A cabinet door has no handle; the user reaches over the front lip of its cover sheet, through a notch that runs 160 mm from the door's free edge, and pulls the lip. This part is the floor and back of that finger pocket. It sits on the door's top flange, which is 42 mm deep with a 4 mm bend at the front; the lip ends about 33 mm above the flange. Beside the notch the cover's underside is 52 mm above the flange, and the cabinet's fixed rail stands 11 mm behind the flange's rear edge when the door is shut. Fingers may press on the part with 60 N. Each machine has four such doors, which makes 600 pieces a year, used indoors.

Fingers need a space that ends before the 11 mm gap at the fixed rail, where a closing door could pinch them. An aluminium angle gives floor and back in one piece: sawn 158 mm long and bonded to the flange, with no screw heads in the pocket.

The foot is 35 mm deep. Set flush with the flange's rear edge, it stops 3 mm short of the front bend and so lies flat in its adhesive. The upright is 50 mm high and ends 2 mm below the level of the cover's underside. Between lip and upright there are about 37 mm for the fingers.

A 2 mm wall is enough. With 60 N at the top of the upright, the bend at its foot sees 60 x 48 / (158 x 2² / 6) = 27 MPa.

The section has no hand, so the same piece fits doors that open to either side.

The part in CadQuery (millimetres):

```python
"""Finger grip."""

import cadquery as cq

GRIP = 160

GRIP_SECTION = [(0, 0), (0, 50), (-2, 50), (-2, 2), (-35, 2), (-35, 0)]

grip = cq.Workplane("YZ").polyline(GRIP_SECTION).close().extrude(GRIP / 2 - 1, both=True)

result = grip
```
